Background: the rear castor of an indoor robot sits higher than the base plate it is fixed to, so something must bridge the opening above it. Datum: the swivel axis at the base plate's top face.

Requirements:
- Hold the castor's 50 × 50 mm plate, 2 mm thick, with its top 13.5 mm above the base plate. Its four M4 × 6 screws come from below, on a 40 mm square.
- Leave the plate's 37 mm radius opening round the axis free.
- Use the base plate's M5 threads at x = ±57 mm, 16 mm ahead of the axis and 6 mm behind it.
- Keep within 30 mm of the axis fore and aft.
- Carry 220 N upward, with shocks from lift sills. The wheel trails 14 mm from the swivel axis, and can stand to any side of it.
- Resist mop water.
- 1,000 a year.

This is a bridge with two feet, and a strip of 4 mm mild steel makes it in one piece: cut by laser, bent four times, tapped and zinc plated. The strip is 54 mm long fore and aft, just more than the castor's plate.

The castor's screws pass its 2 mm plate and thread into the full 4 mm of the bridge, so no nuts are needed on top. The feet have 5.5 mm holes for the M5 screws.

With a rise of only 13.5 mm, upright legs would leave the press little to hold. I lean them out by 30 degrees, which makes them about 15.6 mm long and needs bends of only 60 degrees.

With the wheel out to one side, the nearer foot takes the most: 220 × (57 + 14) / 114 = 137 N. From its screws to the castor's is 37 mm, so at most 5.1 N m on (54 − 8) × 4² / 6 = 123 mm³: 41 MPa. That leaves ample room for the shocks.

The model, in build123d:

```python
"""Castor bracket."""

import math
from build123d import *

PAN = 3.5  # wall of the skirt, the plastic moulding in which the base plate lies
SKIRT_Z = 33
CASTOR_Y = 184
CASTOR_H = 56
CASTOR_HOLES = 40
PLATE_T = 6
DECK_T = 4
PLATE_Z = SKIRT_Z + PAN
PLATE_TOP = PLATE_Z + PLATE_T
CASTOR_BRIDGE, CASTOR_FOOT_X, CASTOR_FOOT_Y = (60, 54), 57, (168, 190)
CLEAR = {3: 3.4, 4: 4.5, 5: 5.5, 6: 6.6, 10: 10.5}  # clearance holes for metric screws


def tan(degrees):
    return math.tan(math.radians(degrees))


def both(x, y):
    return [(-x, y), (x, y)]


def four(x, y):
    return both(x, -y) + both(x, y)


def grid(centre, across, along):
    return [(centre[0] + x, centre[1] + y) for x, y in four(across / 2, along / 2)]


def holes(*patterns):
    """The holes of a plate: pairs of a diameter and its places."""
    with BuildSketch() as pattern:
        for d, places in patterns:
            with Locations(*places):
                Circle(d / 2)
    return pattern.sketch


def folded(points, t, r):
    """The section of a strip t thick, bent with the inner radius r; the points lie on its middle."""
    with BuildSketch() as section:
        with BuildLine():
            FilletPolyline(*points, radius=r + t / 2)
        trace(line_width=t)
    return section.sketch


def hat(span, height, foot, t, splay=0):
    """A bridge with the clear span and height, legs that lean out by splay, and feet that reach to foot."""
    half = [(foot, t / 2), (span / 2 + t / 2 + height * tan(splay), t / 2), (span / 2 + t / 2, height + t / 2)]
    return folded([(-x, y) for x, y in half] + half[::-1], t, t)


span, length = CASTOR_BRIDGE
with BuildPart() as bracket:
    with BuildSketch(Plane.XZ):
        add(hat(span, CASTOR_H - PLATE_TOP, CASTOR_FOOT_X + 8, DECK_T, splay=30))
    extrude(amount=length / 2, both=True)
    with BuildSketch():
        add(holes((4, grid((0, 0), CASTOR_HOLES, CASTOR_HOLES)), (CLEAR[5], [p for y in CASTOR_FOOT_Y for p in both(CASTOR_FOOT_X, y - CASTOR_Y)])))
    extrude(amount=CASTOR_H, mode=Mode.SUBTRACT)

result = bracket.part
```
